A servo motor drives a cam shaft through one pair of spur gears, and this is the gear on the cam shaft. It must turn 2.5 times slower than its mate, a pinion of 24 teeth, module 1.5 and 20° pressure angle, at 63 mm centres. Taking the shaft's shoulder as zero, the pinion's teeth reach from 0 to 16 mm. The shaft end is 19.99 mm in diameter and 15.5 long, with a 6 × 6 key from 1.5 to 13.5, and a 24 mm washer is screwed against its end. The room round it is 100 mm in diameter, its centre 0.5 mm off the shaft's. It turns at up to 1,200 rpm in oil, in both directions, and carries 8 N·m, with peaks of 24. The yearly need is 300.

A ratio of 2.5 to 24 teeth gives 60 teeth, a pitch diameter of 90 mm and 93 over the tips, which leaves 3 mm to the wall at the nearest place. The wheel is a plain disc, 16 mm wide like its mate. That also makes it 0.5 mm longer than the shaft end, so the washer clamps the wheel and not the shaft.

At the 24 N·m peak the tooth force is 24/0.045 = 533 N, and bending at the root is about 533/(16 × 1.5 × 0.42) = 53 MPa. Wear matters more than strength, so I use 16MnCr5: turned, hobbed, broached for the key, case hardened and polished, with the 20 mm bore ground last. The teeth are thinned by 0.03 mm for backlash.

The part in CadQuery (millimetres):

```python
"""Rotary wheel."""

from math import acos, cos, degrees, pi, radians, sin, tan
import cadquery as cq

MODULE = 1.5
ROTARY_Z = 60
BACKLASH = 0.03
GEAR_W = 16
WHEEL_BORE = 20
WHEEL_KEY = 6


def polar(r, angle):
    return r * cos(radians(angle)), r * sin(radians(angle))


def gear_outline(teeth):
    """Involute teeth of 20 degrees, one of them on the x axis."""
    pitch_r = MODULE * teeth / 2
    base_r, root_r, tip_r = pitch_r * cos(radians(20)), pitch_r - 1.25 * MODULE, pitch_r + MODULE
    involute = lambda r: tan(a := acos(min(base_r / r, 1))) - a
    half = lambda r: degrees((pi * MODULE / 2 - BACKLASH) / 2 / pitch_r + involute(pitch_r) - involute(r))
    radii = [root_r + (tip_r - root_r) * k / 4 for k in range(5)]
    pitch = 360 / teeth
    sketch = cq.Workplane("XY").moveTo(*polar(root_r, -half(root_r)))
    for k in range(teeth):
        mid = k * pitch
        rise = [polar(r, mid - half(r)) for r in radii]
        fall = [polar(r, mid + half(r)) for r in reversed(radii)]
        sketch = (
            sketch.spline(rise[1:], includeCurrent=True)
            .threePointArc(polar(tip_r, mid), fall[0])
            .spline(fall[1:], includeCurrent=True)
            .threePointArc(polar(root_r, mid + pitch / 2), polar(root_r, mid + pitch - half(root_r)))
        )
    return sketch.close()


def keyway_top(bore, key):
    return bore / 2 + key / 2 - 0.2  # DIN 6885 hub depth


def keyed_bore(bore, key, height):
    top = keyway_top(bore, key)
    keyway = cq.Workplane("XY").center(top / 2, 0).rect(top, key).extrude(height)
    return cq.Workplane("XY").circle(bore / 2).extrude(height).union(keyway)


result = gear_outline(ROTARY_Z).extrude(GEAR_W).cut(keyed_bore(WHEEL_BORE, WHEEL_KEY, GEAR_W))
```
